Five of these stand one below another under each jaw of a three-pole 600 V, 400 A switch, where they split and cool the arc that the opening blade draws. Two insulating walls, 3 mm thick, 50 mm apart and reaching 38 mm to either side of the jaw's centre, hold each one in slots 16.2 mm long and 2.2 mm high at that centre, with a 7 mm pitch; the stack must hold itself together before it is mounted. The blade is 6.35 mm thick, swings down from the hinge's side and must not touch: its tip reaches about 20 mm beyond the jaw's centre at the top of the stack and 11 mm at the bottom. It works indoors, and the switch maker needs 15,000 a year.

Steel is magnetic, so it draws the arc in. I stamp the plate from 2 mm DC01 and zinc plate it; 15,000 a year pays for the tool. At a 7 mm pitch, 5 mm of air stays between plates.

A notch open toward the hinge lets the blade through. It is 18 mm wide at the mouth and 11 mm along its straight part, which leaves 2.3 mm on each side of the blade. From 20 mm beyond the jaw's centre, as far as the tip ever comes, it narrows to 3 mm at 29 mm. The arc is pulled off the tip into this narrow end, where steel is close on both sides. A 9 mm bridge behind it joins the two halves.

A 16 mm tab on each side passes through the wall's slot. After assembly its end is spread to 19 mm, wider than the slot, so the walls can't come off and the stack needs no screws of its own.

The part in CadQuery (millimetres):

```python
"""Arc plate, drawn as assembled, with its tabs spread over the walls; staked = False gives it as stamped.
The blade's tip runs down the straight part of the notch, short of the V."""

import cadquery as cq

T = 2
CHUTE_W, CHUTE_L, CHEEK_T, ARC_TAB = 50, 76, 3, 16

staked = True

w, v, tab = CHUTE_W / 2, CHUTE_L / 2, ARC_TAB / 2
end = [(w + CHEEK_T + u, tab + s) for u, s in ([(0, 0), (0, 1.5), (1.6, 1.5)] if staked else [(1, 0), (2, -1)])]
half = [(1.5, 29), (5.5, 20), (5.5, -14), (9, -24), (w, -24), (w, -tab), *[(x, -y) for x, y in end], *end[::-1], (w, tab), (w, v)]

result = cq.Workplane("XY").polyline(half + [(-x, y) for x, y in half[::-1]]).close().extrude(T)
```
